- Carries one edge of a sliding lint screen under the base pan of a gas water heater, and stops the screen when it is pushed home.
- Datum: the heater's axis and the flat underside of the pan, 0.8 mm painted steel with a 130 mm square air opening in its middle.
- The screen is 0.5 mm thick and 150.4 mm wide, and slides front to back. Its underside runs 1 mm below the pan.
- Pushed home, its ears stop 120 mm in front of the axis and its rear edge lies 80 mm behind. The ears reach 85.2 mm out from the centre line.
- Load: about 1 N of screen, and a hand's push against the stop.
- Damp floor air, dust, some splashes.
- One serves each side: 200,000 a year.

The screen needs a ledge below the pan, a side guide and an end stop. One joggled strip gives all three. It is 0.8 mm DC01 steel, spot welded to the pan and painted with it, so the paint also covers the welds.

The ledge's upper face lies 1 mm under the pan, which leaves the 0.5 mm screen half a millimetre of play for dust. The ledge starts 68 mm from the centre line, so the screen lies on it by about 7 mm. The step up begins close to 76 mm and guides the edge with about 0.7 mm of play.

The strip is 200 mm long, from 120 mm in front of the axis to 80 mm behind, so its front end is the stop for the ears. The foot has a 4 mm hole at mid-length.

At 200,000 a year it is pierced, joggled and cut off in a progressive die. Inside bends equal the sheet thickness. The section is the same from end to end, so one part serves both sides.

The model, in FreeCAD:

```python
"""Screen rail. The pan's underside lies at z = 52 and the front toward -Y; y = 0 is the rail's mid-length, 20 mm in front of the heater's axis."""

from math import radians, tan
import FreeCAD as App
import Part
from FreeCAD import Vector

PAN_Z = 52
RAIL_X, RAIL_LAP, RAIL_W, RAIL_T, RAIL_DROP, RAIL_Y0, RAIL_Y1, RAIL_HOLE = 76, 8, 16, 0.8, 1, -120, 80, 4  # the lint screen slides in two of these
LINT_Z = PAN_Z - RAIL_DROP

RAIL_LINE = [(RAIL_X - RAIL_LAP, LINT_Z), (RAIL_X, LINT_Z), (RAIL_X + RAIL_DROP / tan(radians(30)), PAN_Z), (RAIL_X + RAIL_W, PAN_Z)]
RAIL_BENDS = [RAIL_T, 2 * RAIL_T]

# the underside, one sheet thickness below the line, with its corners on the mitres of the bends
mitre = RAIL_T * tan(radians(15))
underside = [
    (RAIL_LINE[0][0], LINT_Z - RAIL_T),
    (RAIL_LINE[1][0] + mitre, LINT_Z - RAIL_T),
    (RAIL_LINE[2][0] + mitre, PAN_Z - RAIL_T),
    (RAIL_LINE[3][0], PAN_Z - RAIL_T),
]

length = RAIL_Y1 - RAIL_Y0
points = [Vector(x, -length / 2, z) for x, z in RAIL_LINE + underside[::-1]]
rail = Part.Face(Part.makePolygon(points + points[:1])).extrude(Vector(0, length, 0))

# each bend is rounded about one centre, so the inner and outer radii differ by the thickness
corners = RAIL_LINE[1:3] + underside[1:3]
for (x, z), r in zip(corners, RAIL_BENDS + RAIL_BENDS[::-1]):
    corner = Vector(x, 0, z)
    edge = min(rail.Edges, key=lambda e: e.CenterOfMass.distanceToPoint(corner))
    rail = rail.makeFillet(r, [edge])

punch = Part.makeCylinder(RAIL_HOLE / 2, 12, Vector(RAIL_LINE[2][0] + RAIL_W / 2, 0, PAN_Z - 6))

result = rail.cut(punch)
Part.show(result)
```
